A plastic half-shaft in a pool cleaner needs a bearing between its drive gear and the pinion at its outer end. Depths are measured inward from the chassis side wall.

- Housing: 28.2 mm bore at 14.1 mm depth, opening slightly to the mouth, with a flat 13.5 to 13.7 mm above the axis. At that depth it steps in to 26.6 mm, a shoulder that can stop the part. A 17.4 mm hole through an inner wall at 42.5 to 45 mm.
- Drive gear face at 64 mm depth. A cover stands 1.3 mm outside the datum and may retain the part.
- Shaft journals: 12.0 to 12.2 mm diameter at 64 to 54 mm depth; 13.2 to 13.4 mm from 8 mm depth to the mouth.
- Pinion load 118 N at stall, acting 12.7 mm outside the datum; 150 rpm.
- Pool water and grit, no grease. It must not turn.
- 20,000 a year.

The load hangs outside the housing, so the two journals need to be far apart. With about 55 mm between their centres, the outer one carries 118 × (55 + 16)/55 = 152 N, or 1.3 MPa on 9 mm of length. Acetal takes that wet and unlubricated.

One long sleeve serves both journals and keeps them in line. It is seated twice, by a rim in the outer bore and by its own outside in the inner wall. It ends 0.3 mm from the gear, so the gear's load has little overhang.

A bore this long needs draft. It tapers from 13.6 to 12.2 mm, matching the shaft, and the outside tapers the same way, which keeps the wall at 2.3 mm throughout. The rim is joined to the sleeve by a 2.5 mm web at the outer face, with a hollow behind it to avoid a thick section. A flat on the rim stops rotation, and the rim stands 0.9 mm proud so the cover holds it in.

CAD program (CadQuery, mm):

```python
"""Bush. The right shaft's bearing: a long sleeve, and a rim with a flat that keeps it from turning; its outer face is at z = 0.

z points inward, and z = 0 lies 0.9 mm outside the chassis side wall, from which the brief's depths are measured; y points up.
"""

import math
import cadquery as cq

FINE_DRAFT = 0.6  # teeth, bores and guides
FINE = math.tan(math.radians(FINE_DRAFT))
WALL, LEAD_IN = 2.5, 0.3
BUSH_D = 28.2
BUSH_LENGTH = 15
BUSH_FLAT = 13.4
BUSH_X = -105.9  # its outer face, from the middle of the cleaner; the side wall is at -105, so it stands proud and the cover's end wall keeps it in
BUSH_SLEEVE_R = 9.1
BUSH_REACH = 64.6
HALF_SHAFT_D = 12


def bush_sleeve_r(x):
    """The outside of the bush's sleeve, which narrows by its draft toward the drive gear."""
    return BUSH_SLEEVE_R - (x - BUSH_X) * FINE


inner, r, reach = HALF_SHAFT_D / 2 + 0.1, BUSH_D / 2 - 0.1, BUSH_REACH
outer, nose = inner + reach * FINE, bush_sleeve_r(BUSH_X + reach)

bush = (
    cq.Workplane("XZ")
    .polyline([
        (outer + 0.4, 0),
        (r + 0.16, 0),
        (r, BUSH_LENGTH - LEAD_IN),
        (r - LEAD_IN, BUSH_LENGTH),
        (r - 2.25, BUSH_LENGTH),
        (r - 2.4, WALL),
        (bush_sleeve_r(BUSH_X + WALL), WALL),
        (nose, reach - 0.5),
        (nose - 0.5, reach),
        (inner, reach),
        (outer, 0.4),
    ])
    .close()
    .revolve(360, (0, 0, 0), (0, 1, 0))
)

# the flat on the rim, with its draft
flat = BUSH_FLAT + 0.15
envelope = (
    cq.Workplane("YZ")
    .polyline([(-20, 0), (flat, 0), (flat - reach * FINE, reach), (-20, reach)])
    .close()
    .extrude(20, both=True)
)

result = bush.intersect(envelope)
```
